The fork of a rover's pan-tilt head: it turns on a bearing and carries the tilting head between its legs. One per rover, 2,000 a year. Datum: pan axis, z 0 at the underside, x forward, y left.

- It lies on a bearing washer, 25 x 42. A hub below offers a 7.47 mm spigot and, at y 9, a 3 mm pin that turns the fork. The spigot alone shall centre it. An M5 screw holds it down.
- The tilt servo lies across at z 43.1. Its horns, 19.2 in diameter with four M3 on a 14 mm circle, face outward 37.2 apart. The left one is fixed at y 18.6; the right one can slide outward a little.
- Travel: 45 degrees down to 90 up. At 45 down, the servo's plug is at x 6.6, z 29.4 beside the right leg, with its lead going outward. At 90 up, the head's cover comes down to a line from x -22.8, z 36.6 to x -14, z 45.4, in the plane of the legs.
- Loads: 50 N down; 2.9 N m at a stall, through the left horn.

The two ends of travel draw the legs. A straight leg would hit the plug's lead at 45 degrees down, and one moved back to clear it would hit the cover at 90 up. So each leg is cut back in front, leans rearward, and then returns to the tilt axis, with a 45-degree notch for the plug and a sloping back just short of the cover's line.

At the notch a leg is still 19.5 mm wide. A stall loads it edgewise: 2.9 N m on 158 mm³ is 18 MPa, little for 2.5 mm 5052 sheet. The base is the weak place, and it sets the thickness. Past the bend the same 2.9 N m twists a flat strip 20.4 mm wide. In 1.5 mm sheet, 2,900 x (3 + 1.8 x 1.5 / 20.4) / (20.4 x 1.5²) is 198 MPa of shear, and 5052-H32 yields at about 111. The bearing washer under the strip takes an unknown part of that. So the sheet is 2.5 mm, which brings the twist down to 73 MPa even without the washer's help; 2 mm would still see 113. Two things are asked of the head's designer: horn screws 1 mm longer, M3 x 5, and the lead's stick-on clip inside the right leg 2 mm higher, with its pad from z 5.2, because the bend's inside reaches up to z 5. Laser and two bends make it, over a mandrel, because the legs are too long for the brake. The bore and the pin's slot need one step more: they have only 0.03 mm of play on spigot and pin, and a laser holds about 0.1 mm. So both are cut 0.3 mm small, and then the bore is reamed and the slot milled to size.

The inside is 37.6 mm wide, 0.4 more than the horns. The sliding horn takes up the gap, so the screws don't squeeze the servo. The tips are bevelled inside by 0.7 mm to lead it in.

The 7.5 mm bore centres the fork. The pin's slot is radial, 3.5 by 3.03 mm, so it turns the fork without fighting the spigot.

The part in OpenSCAD (millimetres):

```openscad
// Yoke. Its crooked legs leave room for the servo plug at 45 degrees down, and for the hood at 90 degrees up. Their tips are chamfered inside, to lead the horns in.

$fn = 96;
eps = 0.01;

SHEET = 2.5;  // a stall of the tilt servo twists the flat base, and 2 mm would yield
HORN_FACE = 18.6;
HORN_PCD = 14;
// the fork is so much wider than the servo, and the screws draw the idler horn out along its stub
IDLER_FLOAT = 0.4;
FORK_LEAD = 0.7;
SPIGOT_BORE = 7.5;
DOWEL_AT = [0, 9];
DOWEL_SLOT = [3.5, 3.03];  // it points at the spigot, so that the dowel only turns the yoke and the spigot alone centres it
YOKE_DISC = 35.6;
YOKE_H = 43.1;
YOKE_ROOT = 10.2;
YOKE_LEG = [[YOKE_ROOT, 14.8], [-1.6, 26.6], [10.7, 38.9], [10.7, 46.5], [3.3, 54.2], [-4.3, 54.2], [-21.1, 36.9], [-21.1, 17.7], [-YOKE_ROOT, 6.8]];
LEG_FILLET = 2.5;
SIDES = [-1, 1];

root = 2 * SHEET;
tip = max([for (p = YOKE_LEG) p[1]]);
fork_width = 2 * HORN_FACE + IDLER_FLOAT;

module base_profile() {
    flat = fork_width - 2 * SHEET;
    intersection() {
        circle(d = YOKE_DISC);
        translate([0, -IDLER_FLOAT / 2]) square([YOKE_DISC, flat], center = true);
    }
    translate([0, -IDLER_FLOAT / 2]) square([2 * YOKE_ROOT, flat], center = true);
}

// The horn's hub, with lands left around its screws
module horn_cutout() {
    at = HORN_PCD / sqrt(2) / 2;
    difference() {
        circle(5.8);
        for (i = SIDES, j = SIDES) translate([i * at, j * at]) circle(2.9);
    }
    for (i = SIDES, j = SIDES) translate([i * at, j * at]) circle(1.6);
}

module leg_profile() {
    difference() {
        // rounded with its foot drawn down to z = 0, so that the corners at the root stay sharp
        intersection() {
            offset(r = LEG_FILLET) offset(delta = -LEG_FILLET)
                offset(r = -LEG_FILLET) offset(delta = LEG_FILLET)
                    polygon(concat([[YOKE_ROOT, 0]], YOKE_LEG, [[-YOKE_ROOT, 0]]));
            translate([-tip, root]) square(2 * tip);
        }
        translate([0, YOKE_H]) horn_cutout();
    }
}

function bend_arc(r, centre) = [for (i = [0:24]) centre + r * [sin(i * 90 / 24), -cos(i * 90 / 24)]];

// Sheet metal bend from the base up to the leg, let into both
module bend(inner) {
    edge = inner - SHEET;
    outside = bend_arc(2 * SHEET, [edge, root]);
    inside = bend_arc(SHEET, [edge, root]);
    rotate([90, 0, 90])
        linear_extrude(2 * YOKE_ROOT, center = true)
            polygon(concat(
                [[edge - SHEET, 0]],
                outside,
                [[inner + SHEET, root + eps], [inner, root + eps]],
                [for (i = [len(inside) - 1:-1:0]) inside[i]],
                [[edge - SHEET, SHEET]]
            ));
}

// One side of the fork, toward +y
module fork_side(inner) {
    bend(inner);
    difference() {
        translate([0, inner + SHEET, 0])
            rotate([90, 0, 0])
                linear_extrude(SHEET) leg_profile();
        rotate([90, 0, 90])
            linear_extrude(2 * YOKE_ROOT, center = true)
                polygon([
                    [inner - eps, tip + eps],
                    [inner - eps, tip - FORK_LEAD - eps],
                    [inner + FORK_LEAD + eps, tip + eps]
                ]);
    }
}

module dowel_slot() {
    travel = DOWEL_SLOT[0] - DOWEL_SLOT[1];
    translate(DOWEL_AT)
        hull()
            for (j = SIDES) translate([0, j * travel / 2]) circle(d = DOWEL_SLOT[1]);
}

module yoke() {
    difference() {
        union() {
            linear_extrude(SHEET) base_profile();
            fork_side(HORN_FACE);
            mirror([0, 1, 0]) fork_side(HORN_FACE + IDLER_FLOAT);
        }
        translate([0, 0, -eps])
            linear_extrude(SHEET + 2 * eps) {
                circle(d = SPIGOT_BORE);
                dowel_slot();
            }
    }
}

yoke();
```
